Behind a wrist joint's motor, one part holds the brake, the sensors, a tube's bearing and the circuit board. Positions are radius and angle about the joint's axis.

- It stands on three posts with M3 threads: 29.5 mm at 75°, 205° and 295°.
- Bearing: 21 mm outside, 4 mm wide, bonded in the centre.
- Brake solenoid: thread M8 × 0.75 at 22.5 mm, 115°. Its pin takes 22 N sideways.
- Four M3 studs for the posts that carry the board and, above it, the cap, which squeezes a rubber gasket: 33 mm at ±45° and ±135°.
- Motor leads: a grommet for a 6.5 mm hole at 27.7 mm, 180°.
- Two sensors, each with two M2 screws 10 mm apart. The pairs are centred at 25.5 mm, 250° (below) and 19 mm, 345° (above).
- At 0°, cables pass beyond 34.7 mm, in a band 12.6 mm wide.
- Signal wires pass outside a radius of 37.9 mm.
- 450 a year.

Every interface is a hole or a notch in one plane, so a flat plate does the whole job. It is laser cut from 3 mm 5052 sheet, and its threads are tapped in a jig. Only the bearing's seat is bored, because a laser edge isn't round enough for it.

The disc has a radius of 37.5 mm, just inside the signal wires. A notch 14 mm wide starts 32.5 mm from the axis and lets the cables past with room to spare.

The seat is 21.05 mm, which leaves a thin film for the bond. The bearing is wider than the plate and stands out by about 1 mm on one side.

The plate's thickness comes from its threads. The board's M3 studs get one diameter of thread in 3 mm. They also hold the cap down on its gasket: 950 mm² of rubber at 1 MPa, a high guess, pull with about 240 N on each. A thread strips at about 2 kN (half of π × 3 × 3 mm² in shear, at 138 MPa), so this is enough. The same pull bends the plate, most along the line through the posts at 75° and 295°, as two studs stand 15 and 11 mm outside it: 240 N × 26 mm on 59 mm of plate, 3 mm thick, makes about 70 MPa, and 5052-H32 yields at about 190. The brake's 22 N is small for this plate, and 8 mm of metal remains between the solenoid's hole and the bearing. The three post holes are 3.4 mm, so the plate can settle before it is tightened.

CAD program (build123d, mm):

```python
"""Small rear plate."""

import math
from dataclasses import dataclass
from build123d import *

CLEAR = {2: 2.4, 3: 3.4, 4: 4.5, 5: 5.5, 6: 6.6, 8: 9, 10: 11}  # clearance holes, ISO 273
BOND = 0.05  # play of a bonded seat
SHEET = 3.04
BOARD = 1.6


@dataclass(frozen=True)
class Seam:
    """A spigot in a socket, held by a ring of radial countersunk screws under a band."""

    seat: float  # the socket's outside, where the band lies
    bore: float
    inside: float  # of the spigot
    width: float
    count: int
    m: int
    screw: int  # length

    @property
    def row(self):
        """From the socket's end to the screws."""
        return self.m + 2

    @property
    def spigot(self):
        return self.width + 1


LARGE_SEAM = Seam(seat=145.5, bore=130, inside=110, width=14, count=12, m=5, screw=16)
SMALL_SEAM = Seam(seat=85, bore=76, inside=62, width=10, count=8, m=3, screw=10)


@dataclass(frozen=True)
class Reducer:
    """A hollow strain wave unit with its own crossed roller bearing, to the bolt circles and ratings of the SHG series; size 17 in a short build."""

    size: int
    ratio: int
    flange: tuple  # diameter, thickness, bolt circle
    body: tuple  # diameter, depth behind the flange
    output: tuple  # diameter, height before the flange's seat, bolt circle, pilot bore
    shaft: tuple  # diameter, bore
    inlet: tuple  # the input end: diameter, bolt circle, thread
    m: int  # flange and output screws
    output_screws: int
    torque: tuple  # N m: rated, largest average, peak
    grams: tuple  # housing, output, input shaft


@dataclass(frozen=True)
class Motor:
    """A frameless torque motor of a standard diameter, stacked and wound to order for 48 V."""

    d: float
    stack: float
    winding: float  # height of the end windings
    gap_d: float
    bore: float
    slots: int
    torque: float
    rpm: int
    amps: int
    grams: tuple  # stack, windings, rotor


INLET_OUT = 7
RUN_GAP = 1  # between a housing's mouth and the flange that turns before it
STAR_T = 2
SHIM_T = 0.5
DISC_T = 0.61
LINING_T = 0.5
WAVE_H = 1.1
RETAINER_T = 1
RETAINER_LAND = 1
READER = (12, 16, 2)
READER_GAP = 0.6
READER_PITCH = 10
SOLENOID_THREAD = 8
PIN_REACH = 1.7
GROMMET_WALL = 2.5  # a grommet's hole is this much wider than its lead
HEAT_X = -30.5
HEAT_SCREWS = 28
PLATE_UP, PLATE_POSTS = 12, (75, 205, 295)  # standoffs of the rear plate: height, angles
SOLENOID_AT, LEAD_AT, ROTOR_READER_AT, OUTPUT_READER_AT = 115, 180, 250, 345  # angles round the joint


@dataclass(frozen=True)
class Joint:
    """One size of joint. z is its axis, 0 at the side port, which points along +x; the output looks down, the cap up."""

    name: str
    d: float
    wall: float
    mouth: float  # z of the housing's open end
    top: float  # z of the cap's face
    taper: float  # the cap's radius is this much less than the barrel's
    edge: float  # radius of the cap's edge
    rim: tuple  # z of the housing's slanted rim: opposite the port, half way, at the port
    cap_rim: tuple
    slide: float  # width of the dark ring at the mouth
    seam: Seam
    reducer: Reducer
    motor: Motor
    bearing: tuple  # the rotor's rear bearing: bore, outside, width
    ledge: tuple  # bore and thickness of the ledge that carries the core
    carrier: tuple  # thickness of its flange, diameter of its can
    web: float  # of the output flange
    sink: float  # the reducer stands this deep in the output flange
    tube: tuple  # the cable tube: its journals, its body, its bore
    tube_bearing: tuple  # at its tail: bore, outside, width
    shaft_bore: float
    star_r: float
    clutch: tuple  # outside of the brake star's slip clutch, and newtons of its wave spring
    release: int  # length of the thumb screw in the brake pin
    plate_r: float  # where the rear plate's standoffs stand
    lead: float  # hole for the motor's leads
    posts: tuple  # of board and cap: radius, angle from the port, thread, the two lengths
    board_r: float
    screws: tuple  # lengths at the reducer's flange, at its output, in the cap

    r = property(lambda j: j.d / 2)
    face = property(lambda j: j.mouth - RUN_GAP - j.sink)  # the reducer's output face
    shoulder = property(lambda j: j.mouth - j.slide)  # where the next socket ends
    seat = property(lambda j: j.face + j.reducer.output[1])  # the reducer's flange
    ledge_z = property(lambda j: j.seat + j.carrier[0])
    body_end = property(lambda j: j.seat + j.reducer.body[1])
    inlet_z = property(lambda j: j.body_end + INLET_OUT)
    stack_z = property(lambda j: j.body_end + j.motor.winding + 1.5)
    wall_z = property(lambda j: j.stack_z + j.motor.stack + j.motor.winding + 1.5)  # the carrier's rear wall
    back = property(lambda j: j.wall_z + j.bearing[2])
    star_z = property(lambda j: j.back + SHIM_T + DISC_T + LINING_T)
    wave_z = property(lambda j: j.star_z + STAR_T + LINING_T + DISC_T)
    retainer_z = property(lambda j: j.wave_z + WAVE_H)
    step_z = property(lambda j: j.retainer_z + RETAINER_T + RETAINER_LAND)  # the rotor encoder's ring
    plate_z = property(lambda j: j.back + PLATE_UP)
    plate_top = property(lambda j: j.plate_z + SHEET)
    ring_z = property(lambda j: j.plate_top + READER[2] + READER_GAP)  # the output encoder's ring
    board_z = property(lambda j: j.plate_top + j.posts[3])
    post_top = property(lambda j: j.board_z + BOARD + j.posts[4])
    pin_r = property(lambda j: j.star_r - PIN_REACH)
    lead_r = property(lambda j: j.motor.d / 2 - j.lead / 2 - 0.1)
    notch_x = property(lambda j: j.carrier[1] / 2 - 1)  # the cables pass plate and board beyond this
    post_angles = property(lambda j: (j.posts[1], 180 - j.posts[1], 180 + j.posts[1], -j.posts[1]))


LARGE = Joint(
    "Large", d=150, wall=4.5, mouth=-79, top=96, taper=4, edge=9, rim=(26, 63, 80), cap_rim=(49, 70, 83), slide=8, seam=LARGE_SEAM,
    reducer=Reducer(32, 120, flange=(142, 11, 132), body=(115, 32.5), output=(97, 25, 72, 50), shaft=(44, 36), inlet=(54, 45, 4), m=5, output_screws=16, torque=(178, 281, 459), grams=(2500, 750, 350)),
    motor=Motor(d=100, stack=25, winding=6, gap_d=75, bore=62, slots=24, torque=3.6, rpm=2400, amps=22, grams=(420, 260, 250)),
    bearing=(60, 78, 10), ledge=(122, 11), carrier=(5, 107), web=9, sink=0, tube=(30, 31.75, 27), tube_bearing=(30, 37, 4), shaft_bore=54, star_r=40, clutch=(69, 115), release=20, plate_r=48, lead=7,
    posts=(59, 40, 4, 18, 23), board_r=65, screws=(25, 16, 10))
SMALL = Joint(
    "Small", d=90, wall=3.5, mouth=-45, top=63, taper=2, edge=6, rim=(1, 29, 47), cap_rim=(16, 36, 50), slide=4, seam=SMALL_SEAM,
    reducer=Reducer(17, 100, flange=(80, 7, 74), body=(64, 20), output=(54, 20, 40, 29), shaft=(24, 19), inlet=(32, 25.5, 3), m=3, output_screws=12, torque=(31, 51, 70), grams=(450, 150, 80)),
    motor=Motor(d=60, stack=12, winding=4.5, gap_d=45, bore=37, slots=18, torque=0.62, rpm=3000, amps=6, grams=(95, 50, 50)),
    bearing=(35, 47, 7), ledge=(68, 7), carrier=(3, 67), web=6, sink=5, tube=(15, 17.46, 13), tube_bearing=(15, 21, 4), shaft_bore=31.5, star_r=24.2, clutch=(40, 32), release=10, plate_r=29.5, lead=4,
    posts=(33, 45, 3, 10, 8), board_r=37.5, screws=(16, 10, 8))
DOWN = (Align.CENTER, Align.CENTER, Align.MAX)
SIDES = (-1, 1)


def polar(radius, angle, z=0):
    return Vector(radius * math.cos(math.radians(angle)), radius * math.sin(math.radians(angle)), z)


def on_circle(radius, angles, z=0):
    return [Pos(polar(radius, angle, z)) for angle in angles]


def drill(d, places, depth=1000):
    """Holes down from each place."""
    with Locations(*places):
        Cylinder(d / 2, depth, align=DOWN, mode=Mode.SUBTRACT)


FLIP = Rot(180, 0, 0)


def reader_places(j):
    """The rotor's reader hangs under the rear plate, the output's stands on it."""
    under = Rot(0, 0, ROTOR_READER_AT) * Pos(j.bearing[0] / 2 - 1, 0, j.plate_z) * FLIP
    return under, Rot(0, 0, OUTPUT_READER_AT) * Pos(j.tube[0] / 2 + 2.5, 0, j.plate_top)


def reader_holes():
    return [Pos(READER[0] - 3, side * READER_PITCH / 2, READER[2]) for side in SIDES]


def cable_notch(j):
    """Width of the notch in rear plate and board."""
    return j.tube[0] * 0.6 + 5


def joint_disc(j, hole):
    """The outline of rear plate and drive board."""
    with BuildSketch() as sketch:
        Circle(j.board_r)
        with Locations((j.notch_x, 0)):
            RectangleRounded(j.r, cable_notch(j), 2, align=(Align.MIN, Align.CENTER), mode=Mode.SUBTRACT)
        Circle(hole / 2, mode=Mode.SUBTRACT)
    return sketch.sketch


def lead_hole(j, z):
    """Where the motor's leads pass carrier and rear plate: as far out as the stator's seat allows, clear of the brake star's points."""
    return Pos(polar(j.lead_r - 0.2, LEAD_AT, z))


def heat_screws(z):
    return [Pos(HEAT_X, side * HEAT_SCREWS / 2, z) for side in SIDES]


j = SMALL

with BuildPart() as part:
    extrude(joint_disc(j, j.tube_bearing[1] + BOND), SHEET)
    drill(CLEAR[3], on_circle(j.plate_r, PLATE_POSTS, SHEET))
    drill(j.posts[2], on_circle(j.posts[0], j.post_angles, SHEET))
    drill(SOLENOID_THREAD, on_circle(j.pin_r, [SOLENOID_AT], SHEET))
    drill(j.lead + GROMMET_WALL, [lead_hole(j, SHEET)])
    if j is LARGE:
        drill(3, heat_screws(SHEET))
    drill(2, [Pos((reader * hole).position.X, (reader * hole).position.Y, SHEET) for reader in reader_places(j) for hole in reader_holes()])

result = part.part
```
